- Upper half of a hand-held control box for a therapy device. It comes off for service and carries the emergency stop.
- Datum: the joint with the lower half, the box's middle line, and the end where the cord enters.
- Lower half: 70 mm wide, 145 mm long, 1.2 mm walls. On one side a lip 1.2 mm thick stands 2 mm above the joint, 0.2 mm inside the wall line.
- Flat panels close both ends, each held to the lid by two 2.9 mm tapping screws, 31 mm either side of the middle and 12.5 mm above the joint.
- Stop switch: 16 mm thread, held by a nut, 35 mm from the cord end and 4 mm off the middle, toward the lower half's lip, which is on the left as seen from the cord end.
- A foam cushion on the battery, 14 mm thick when free, reaches 19.9 mm above the joint and must be squeezed by 4 to 5 mm.
- May be dropped; wiped with disinfectant. 400 a year.

The lower half has a lip on one side only. A second length of the same profile, turned over, brings its own lip to the other side. Both lips stop the lid the same way, after 0.2 mm, when it is pushed away from the side of the lower half's lip. The other way only the screws of the end panels hold it. One 6063 extrusion therefore serves both halves, and the lid needs only sawing to 145 mm, one hole and powder coating.

The profile is 16.5 mm high with 1.2 mm walls. Its roof lies 15.3 mm above the joint and so squeezes the battery's cushion by 4.6 mm. Outer corners have a radius of 4 mm. Inside each one a thicker block holds a 2.3 mm screw port, open along a 1.2 mm slit, so the end screws cut their own thread and nothing is tapped.

The hole for the stop switch is 16.2 mm, which clears its 16 mm thread. The profile's inner rails stay in the lid unused.

CAD program (FreeCAD, mm):

```python
"""Controller lid, drawn roof down: the joint is at z = 0, the roof's outside at z = -16.5 and the cord end at x = 0. In the box it is turned over about x."""

import math

import FreeCAD as App
import Part
from FreeCAD import Vector

LEAD_IN = 0.3
BOARD_T = 1.6
CASE_L = 145
CASE_W = 70
CASE_H = 33
CASE_WALL = 1.2
CASE_CORNER = 4
PORT_D = 2.3
PORT_SLIT = 1.2
PORT_BLOCK = 6.4
RAIL_W = 1.8
RAIL_T = 1.2
CASE_LAP, CASE_LAP_T, CASE_LAP_PLAY = 2, 1.2, 0.2  # the lid is the same profile, turned over
CONTROL_Z = PORT_BLOCK - CASE_H / 2
HALT_AT = (35, 4)
HALT_D = 16


def lines(side, *points):
    return Part.makePolygon([Vector(0, side * y, z) for y, z in points]).Edges


def arc(side, y, z, r, start, end):
    angles = [math.radians(a) for a in (start, (start + end) / 2, end)]
    points = [Vector(0, side * (y + r * math.cos(a)), z + r * math.sin(a)) for a in angles]
    return Part.Arc(*points).toShape()


def case_section():
    """Half of the case, with a lip on one side that lies inside the other half."""
    inner = CASE_W / 2 - CASE_WALL
    roof = -CASE_H / 2
    floor = roof + CASE_WALL
    port_y, port_z = CASE_W / 2 - CASE_CORNER, roof + CASE_CORNER
    block_y, block_z = CASE_W / 2 - PORT_BLOCK, roof + PORT_BLOCK
    rail_y = inner - RAIL_W
    rail_low = CONTROL_Z + BOARD_T + 0.3
    rail_top = rail_low + RAIL_T
    slit_low, slit_top = port_z - PORT_SLIT / 2, port_z + PORT_SLIT / 2
    mouth = math.degrees(math.asin(PORT_SLIT / PORT_D))
    mouth_y = port_y - PORT_D / 2 * math.cos(math.radians(mouth))

    edges = lines(1, (-port_y, roof), (port_y, roof))
    edges += lines(1, (-block_y, floor), (block_y, floor))
    for side in (-1, 1):
        # outside
        edges += lines(side, (CASE_W / 2, 0), (CASE_W / 2, port_z))
        edges.append(arc(side, port_y, port_z, CASE_CORNER, -90, 0))
        # rail
        edges += lines(side, (inner, rail_top), (rail_y + 0.5, rail_top))
        edges.append(arc(side, rail_y + 0.5, rail_top - 0.5, 0.5, 90, 180))
        edges += lines(side, (rail_y, rail_top - 0.5), (rail_y, rail_low + 0.5))
        edges.append(arc(side, rail_y + 0.5, rail_low + 0.5, 0.5, 180, 270))
        # block with its port and slit
        edges += lines(side, (rail_y + 0.5, rail_low), (inner, rail_low), (inner, block_z), (block_y + 1, block_z))
        edges.append(arc(side, block_y + 1, block_z - 1, 1, 90, 180))
        edges += lines(side, (block_y, block_z - 1), (block_y, slit_top), (mouth_y, slit_top))
        edges.append(arc(side, port_y, port_z, PORT_D / 2, mouth - 180, 180 - mouth))
        edges += lines(side, (mouth_y, slit_low), (block_y, slit_low), (block_y, floor))

    # plain wall on one side, lip on the other
    edges += lines(-1, (CASE_W / 2, 0), (inner, 0), (inner, rail_top))
    face, back = inner - CASE_LAP_PLAY, inner - CASE_LAP_PLAY - CASE_LAP_T
    edges += lines(1, (CASE_W / 2, 0), (face, 0), (face, CASE_LAP - LEAD_IN), (face - LEAD_IN, CASE_LAP), (back, CASE_LAP), (back, -CASE_LAP), (inner, -2 * CASE_LAP), (inner, rail_top))
    return Part.Face(Part.Wire(Part.sortEdges(edges)[0]))


def halt_hole():
    """Where the stop switch goes in, from outside the roof. With the lid roof down, its side of the middle is reversed."""
    return Vector(HALT_AT[0], -HALT_AT[1], -CASE_H / 2)


lid = case_section().extrude(Vector(CASE_L, 0, 0))
lid = lid.cut(Part.makeCylinder((HALT_D + 0.2) / 2, CASE_WALL, halt_hole()))

result = lid
Part.show(result)
```
